The tool shaft of a robot is turned by a rotary spline nut, and this pulley drives the nut from a 20 mm wide HTD belt of 5 mm pitch; the pinion has 15 teeth and flanges, and the ratio must be about 3.7:1. The nut's upper face is the datum: it has a 30.97 mm pilot standing 3 mm high and six M4 threads, 9 mm deep, on a 42 mm circle, a 25 mm shaft passes through, and another pulley turns 26 mm above the face. Peak torque is 18 N m at up to 263 rpm, indoors, for 500 pulleys a year.

56 teeth on 15 give 3.73:1. I part the pulley from ready-toothed 6061 bar, which saves cutting teeth at this volume, then bore, dish and drill it.

At the pitch radius of 44.6 mm the belt pulls 18 / 0.0446 = 404 N. The face is 22 mm wide for the 20 mm belt, and ends 4 mm below the next pulley. It has no flanges: the pinion's flanges guide the belt, and a plain rim can enter the belt loop end on during assembly.

A 9 mm web lies on the nut and is centred by a 31 mm bore, which also clears the shaft by 3 mm. Six M4 screws share the torque: 18 / 0.021 / 6 = 143 N each, easily held by friction.

Above the web a pocket of 74 mm, 13 mm deep, takes out weight and hides the screw heads. It leaves almost 5 mm under the tooth grooves.

CAD program (CadQuery, mm):

```python
"""Spline pulley."""

import math
import cadquery as cq

CLEAR = {3: 3.4, 4: 4.5, 5: 5.5, 6: 6.6, 8: 9, 10: 11}
LEAD_IN = 0.5


class Belt:
    def __init__(self, pitch, large, width):
        self.pitch = pitch
        self.large = large
        self.width = width

    def tip(self, teeth):
        """Outside diameter of a pulley: the cords run above its teeth."""
        return round(teeth * self.pitch / math.pi - {3: 0.76, 5: 1.14}[self.pitch], 2)

    @property
    def groove(self):
        """The HTD groove: its depth, the radius of its floor and that of the teeth's corners."""
        return {3: (1.28, 0.91, 0.3), 5: (2.16, 1.56, 0.5)}[self.pitch]

    @property
    def face(self):
        return self.width + 2


ROLL_BELT = Belt(pitch=5, large=56, width=20)
FLANK_ANGLE = 7
NUT_PILOT = 31
PULLEY_PCD = 42
PULLEY_WEB = 9


def seat(d, depth):
    """A bore with a lead-in at its mouth."""
    return (
        cq.Workplane("XZ")
        .polyline([(0, 0), (d / 2 + LEAD_IN, 0), (d / 2, LEAD_IN), (d / 2, depth), (0, depth)])
        .close()
        .revolve(360, (0, 0), (0, 1))
    )


def toothed(belt, teeth):
    """The section of an HTD pulley, with a tooth on +x: round grooves with straight flanks, and round corners on the teeth."""
    (depth, floor, corner), tip = belt.groove, belt.tip(teeth) / 2
    angle = math.radians(FLANK_ANGLE)
    flank = cq.Vector(math.cos(angle), math.sin(angle))
    across = cq.Vector(-math.sin(angle), math.cos(angle))
    centre = cq.Vector(tip - depth + floor, 0)
    beside = centre + across * (floor + corner)
    run = math.sqrt(beside.dot(flank) ** 2 + (tip - corner) ** 2 - beside.Length ** 2) - beside.dot(flank)
    pivot = beside + flank * run  # the centre of a tooth's corner
    side = [
        centre + across * floor,
        pivot - across * corner,
        pivot + (pivot.normalized() - across).normalized() * corner,
        pivot.normalized() * tip,
    ]
    left = [(p.x, p.y) for p in side]
    right = [(p.x, -p.y) for p in side]

    def at(point, steps):
        turn = 2 * math.pi * steps / teeth
        x, y = point
        return (x * math.cos(turn) - y * math.sin(turn), x * math.sin(turn) + y * math.cos(turn))

    section = cq.Workplane("XY").moveTo(*at(right[3], 0.5))
    for k in range(teeth):
        groove = k + 0.5
        section = (
            section.threePointArc(at(right[2], groove), at(right[1], groove))
            .lineTo(*at(right[0], groove))
            .threePointArc(at((tip - depth, 0), groove), at(left[0], groove))
            .lineTo(*at(left[1], groove))
            .threePointArc(at(left[2], groove), at(left[3], groove))
            .threePointArc(at((tip, 0), k + 1), at(right[3], groove + 1))
        )
    return section.close()


def pulley_pocket(belt):
    return round(belt.tip(belt.large)) - 14


belt = ROLL_BELT

pocket = (
    cq.Workplane("XY", origin=(0, 0, PULLEY_WEB))
    .circle(pulley_pocket(belt) / 2)
    .extrude(belt.face - PULLEY_WEB)
)
holes = (
    cq.Workplane("XY")
    .polarArray(PULLEY_PCD / 2, 0, 360, 6)
    .circle(CLEAR[4] / 2)
    .extrude(PULLEY_WEB)
)

result = (
    toothed(belt, belt.large)
    .extrude(belt.face)
    .cut(pocket)
    .cut(seat(NUT_PILOT, PULLEY_WEB))
    .cut(holes)
)
```
